A flashlight's driver board needs a contact for the plus end of its lithium cell. Heights are from the board's rear face. The cell's plus pole is 5.6 mm across and stands 1.1 mm proud of the cell's sleeve. It reaches the contact through a 7.5 mm hole in an insulating film whose rear face is at 4.0 mm. With the cell the right way round, its sleeve must stay off the film. With the cell reversed, its flat end lands on the film and must not touch the contact. The board has two 1.1 mm holes, 6.2 mm apart, one each side of the contact's centre, and they must stay clear of solder. The contact carries 3 A under a spring load of up to 10 N. When the light falls on its nose, the 18.3 g cell can hit it with about 180 N. 30,000 a year.

The film and the pole settle the height. Below 2.9 mm the cell's sleeve would rest on the film before the pole touched; at 4.0 mm a reversed cell would make contact. I take 3.1 mm. That leaves 0.2 mm under the sleeve and 0.9 mm of air to a reversed cell.

The stud is a mushroom. Its foot is 3 mm across, which leaves 1.05 mm to each hole in the board; a 5 mm foot would leave 0.05 mm. The head is 5 mm across and 1 mm thick, to meet most of the pole even when the cell sits off centre. In a fall the shank sees 180 N on 7.1 mm², or 25 MPa, which is little for brass.

It is cold headed from C260 brass, since the head needs only about one diameter of wire. Gold over nickel keeps the contact clean, and a 0.2 mm chamfer takes the edge off the head.

CAD program (CadQuery, mm):

```python
"""Plus stud."""

import cadquery as cq

EDGE = 0.2
STUD_D, STUD_HEAD_D, STUD_HEAD_H, STUD_L = 3, 5, 1, 3.1

result = (
    cq.Workplane("XY")
    .circle(STUD_D / 2)
    .extrude(STUD_L - STUD_HEAD_H)
    .faces(">Z")
    .workplane()
    .circle(STUD_HEAD_D / 2)
    .extrude(STUD_HEAD_H)
    .faces(">Z")
    .edges()
    .chamfer(EDGE)
)
```
